Two pumps and a flow meter ride on the sloping rear of a drone's plastic tank, on one common carrier. Datum: centre of the tank's screw pattern, x across, y uphill, on the flat tank face. The face is flat to x ±62; past that the tank falls away behind the carrier.

1. Fix to four M4 inserts at x ±28, y ±24. Screws go in from outside, before the pumps and meter.
2. Carry two pumps, 390 g each: body 104 mm long in x, foot 50 x 78 mm, four M4 holes at 36 x 66 mm.
3. Carry between them a 70 g meter: body 44 mm wide, M4 holes at y ±34.
4. Pumps and meter must come off singly from outside; where the carrier lies on the flat, nothing behind it can be reached.
5. Stay below the tank's belt, which stands out at y 44.
6. Withstand vibration, chemicals and 5 g landings.
7. 150 are needed a year.

Nobody can hold a nut behind the meter's holes, which lie on the flat, or behind the pumps' inner holes at x ±72, where the tank is less than 2 mm away. So the carrier itself must be threaded; the pumps' outer holes, which a hand could reach, are tapped like the rest. That favours metal: 5 mm of 6061-T6 gives an M4 screw up to seven turns. The plate is cut flat, drilled and tapped.

The pumps are centred at x ±90. Their bodies then end at x 38 and the meter's side is at x 22, and the heads of the tank screws lie in the 16 mm between them. The plate is 250 mm wide, 10 mm past each pump's foot. Its height of 84 mm covers the 78 mm feet and ends 2 mm below the belt.

Under each pump a window of 44 x 40 mm takes out metal that no screw uses, about 47 g in all. Even at 5 g the three units pull with only 42 N. Each pump hangs past the flat: its 19 N, 62 mm out from the tank screws, bend the plate with 1.2 N m. That is about 4 MPa across the screw holes, where 6061-T6 yields at some 275 MPa.

The model, in build123d:

```python
"""Pump plate. Carries both pumps and the flow meter behind the tank"""

from build123d import *

CUT = Mode.SUBTRACT
CLEAR = {3: 3.4, 4: 4.5, 5: 5.5, 6: 6.6}


def corners(x, y):
    return [(x, y), (-x, y), (-x, -y), (x, -y)]


PUMP_X = 90
PUMP_PLATE = (250, 84, 5)
PUMP_FEET, PLATE_SCREWS, METER_SCREWS = corners(18, 33), corners(28, 24), [(0, -34), (0, 34)]


def level(z):
    return Plane.XY.offset(z)


def outline(plane, points, r=0):
    with BuildSketch(plane) as s:
        Polygon(*points, align=None)
        if r:
            fillet(s.vertices(), r)
    return s.sketch


def rect(plane, x0, x1, y0, y1, r=0):
    return outline(plane, [(x0, y0), (x1, y0), (x1, y1), (x0, y1)], r)


def circles(plane, d, points=((0, 0),)):
    with BuildSketch(plane) as s:
        with Locations(*points):
            Circle(d / 2)
    return s.sketch


def drill(plane, d, points, depth):
    """Holes that go in against the plane's normal."""
    extrude(circles(plane, d, points), -depth, mode=CUT)


PUMP_SCREWS = [(x + s * PUMP_X, y) for s in (-1, 1) for x, y in PUMP_FEET]

w, h, t = PUMP_PLATE
with BuildPart() as p:
    extrude(rect(Plane.XY, -w / 2, w / 2, -h / 2, h / 2, 8), t)
    for x in (-PUMP_X, PUMP_X):
        extrude(rect(Plane.XY, x - 22, x + 22, -20, 20, 6), t, mode=CUT)
    drill(level(t), CLEAR[4], PLATE_SCREWS, t)
    drill(level(t), 4, PUMP_SCREWS + METER_SCREWS, t)

result = p.part
```
